- Holds light fittings 27 mm off a plate, in three places of a hoist and its gripper: a hand tab (two pillars), a light sensor (two) and a slip ring's stay (one).
- Both ends meet flat faces, each with one M4 screw on the pillar's axis. The screws enter by 5.3 to 6.5 mm.
- Worst load: a fitter pushes the hand tab sideways with 50 N, 81 mm below the tops of its two pillars.
- At the hand tab, a shell's edge lies 7 mm from the pillars' axes.
- Mass counts, since the gripper is lifted each time.
- Cleanroom, 1,500 a year.

With 1,500 a year in three places, one simple piece should serve them all: a round pillar, alike at both ends, turned from 6061 bar. Aluminium keeps the gripper light.

The diameter comes from the push on the tab. It puts 50 × 81/2 = 2,025 N mm on each pillar, and the screw resists it over the radius of the pillar's end face. At 12 mm diameter, less a chamfer of 0.5 mm, that is 2,025/5.5 = 368 N in an M4 screw, which is little. A thicker pillar would soon meet the shell's edge; this one leaves 1 mm.

The M4 threads are 9 mm deep, so the longest screw still has 2.5 mm to spare. Their core holes run 2.1 mm further, which leaves about 5 mm of solid metal in the middle of the 27 mm. Both rims have a small chamfer.

CAD program (build123d, mm):

```python
"""Tab pillar."""

from math import copysign, hypot
from build123d import *

PITCH = {3: 0.5, 4: 0.7, 5: 0.8, 6: 1}
PILLAR_H = 27
UP = (0, 0, 1)
FAR = (0, 1, 0)
AHEAD = (1, 0, 0)
ADD, CUT, CENTRE = Mode.ADD, Mode.SUBTRACT, [(0, 0)]


def outline(points):
    """A polygon; a third number rounds that corner."""
    with BuildSketch() as sketch:
        Polygon(*[p[:2] for p in points], align=None)
        for u, v, radius in (p for p in points if len(p) > 2 and p[2]):
            fillet(min(sketch.vertices(), key=lambda c: hypot(c.X - u, c.Y - v)), radius)
    return sketch.sketch


def discs(diameter, points):
    with BuildSketch() as sketch:
        with Locations(*points):
            Circle(diameter / 2)
    return sketch.sketch


def across(axis, at):
    return {"X": Plane.YZ.offset(at), "Y": Plane.XZ.offset(-at), "Z": Plane.XY.offset(at)}[axis]


def pad(sketch, start, end, axis="Z", mode=ADD):
    """Extrudes a sketch between two places on an axis."""
    extrude(across(axis, min(start, end)) * sketch, abs(end - start), dir={"X": AHEAD, "Y": FAR, "Z": UP}[axis], mode=mode)


def pocket(sketch, start, end, axis="Z"):
    pad(sketch, start, end, axis, CUT)


def drill(diameter, start, end, points=CENTRE, axis="Z"):
    pocket(discs(diameter, points), start, end, axis)


def tap(size, face, bottom, points=CENTRE, axis="Z"):
    """Blind threads; the core hole runs three pitches deeper."""
    drill(size, face, bottom, points, axis)
    drill(size - PITCH[size], face, bottom + copysign(3 * PITCH[size], bottom - face), points, axis)


def turned(profile, mode=ADD):
    """Revolves a profile of (radius, z) about Z."""
    revolve(Plane.XZ * outline(profile), Axis.Z, mode=mode)


def shaft(steps, start, lead_in=0.5):
    """A stepped shaft along Z from (diameter, where it ends), with chamfered ends."""
    profile, z = [], start
    for diameter, end in steps:
        profile += [(diameter / 2, z), (diameter / 2, end)]
        z = end
    first, last = profile[0][0], profile[-1][0]
    turned([(0, start), (first - lead_in, start), (first, start + lead_in), *profile[1:-1], (last, z - lead_in), (last - lead_in, z), (0, z)])


height = PILLAR_H

with BuildPart() as part:
    shaft([(12, height)], 0)
    tap(4, 0, 9)
    tap(4, height, height - 9)

result = part.part
```
